Two of these boards, end to end, make the guiding face of a router table's fence; 20,000 a year. Wood slides along the front. Datum: middle of the lower front edge.

Each board carries two aluminium T-tracks over its full 305 mm length, one in the front centred 83 mm up, one in the back centred 40 mm up. A track's body is 20 wide and 11 high overall, on a floor 26 wide and 2.5 thick. It slides in from the end and must lie just below the surface. Three 3 x 12 wood screws hold it, at the middle and 123 mm either side.

Behind the board stands a metal upright 80 mm high. Two M8 bolts in the back track clamp the board to it with up to 1900 N each. Work pushes back with 200 N, 20 mm up. The fence must be at least 130 mm high. Dry indoor use.

What is wanted is a flat, slippery board that can hold two tracks without relying on wood screws. Melamine-faced MDF, 25 mm thick, is sawn to 305 x 153 and routed on both sides.

Each groove is 11.4 deep and 20.3 wide, with an undercut 26.3 wide and 2.7 high at its floor. The track's floor slides into that undercut, so clamp forces pull on 8.7 mm thick lips of board. The 0.2 mm of play in height lets the track in without splitting the MDF, and the track lies below the surface.

The two heights given are 43 mm apart, which leaves 16.7 mm of board between the undercuts. Both grooves run out at the ends, which admits the tracks and the undercutting tool. The 2.1 mm pilot holes go 10 mm below the groove and stop 3.6 mm short of the other side. The sawn edges are bare, which dry use allows.

CAD program (FreeCAD, mm):

```python
"""Fence face. Lies on its back; origin in the middle of the lower front edge."""

import FreeCAD as App
import Part
from FreeCAD import Vector

BOARD = 25
FACE_L = 305
FACE_H = 153
FRONT_TRACK_Z = 83
REAR_TRACK_Z = 40
GROOVE_PLAY = 0.3
PILOT_D = 2.1
PILOT_DEPTH = 10
TRACK_SINK = 0.2  # every track lies under the surface, so that the work never catches on it
TRACK_W = 20
TRACK_H = 11
TRACK_FLOOR = 2.5
TRACK_BASE, UNDERCUT_PLAY = 26, 0.2  # the floor slides into an undercut; a clamp takes up the play and pulls on the board's lips
UNDERCUT_H = TRACK_FLOOR + UNDERCUT_PLAY
TRACK_GROOVE = TRACK_H + TRACK_SINK + UNDERCUT_PLAY
FACE_SCREWS = (-123, 0, 123)


def groove_box(width, height):
    """Box along the face, centred on the groove and standing on its floor."""
    return Part.makeBox(FACE_L, width, height, Vector(-FACE_L / 2, -width / 2, -TRACK_GROOVE))


face = Part.makeBox(FACE_L, FACE_H, BOARD, Vector(-FACE_L / 2, 0, -BOARD))
for groove in (
    App.Placement(Vector(0, FRONT_TRACK_Z, 0), App.Rotation()),
    App.Placement(Vector(0, REAR_TRACK_Z, -BOARD), App.Rotation(Vector(1, 0, 0), 180)),
):
    cutters = [
        groove_box(TRACK_W + GROOVE_PLAY, TRACK_GROOVE),
        groove_box(TRACK_BASE + GROOVE_PLAY, UNDERCUT_H),
    ]
    for x in FACE_SCREWS:
        cutters.append(Part.makeCylinder(PILOT_D / 2, PILOT_DEPTH, Vector(x, 0, -TRACK_GROOVE - PILOT_DEPTH)))
    for cutter in cutters:
        cutter.Placement = groove.multiply(cutter.Placement)
        face = face.cut(cutter)

result = face.removeSplitter()
Part.show(result)
```
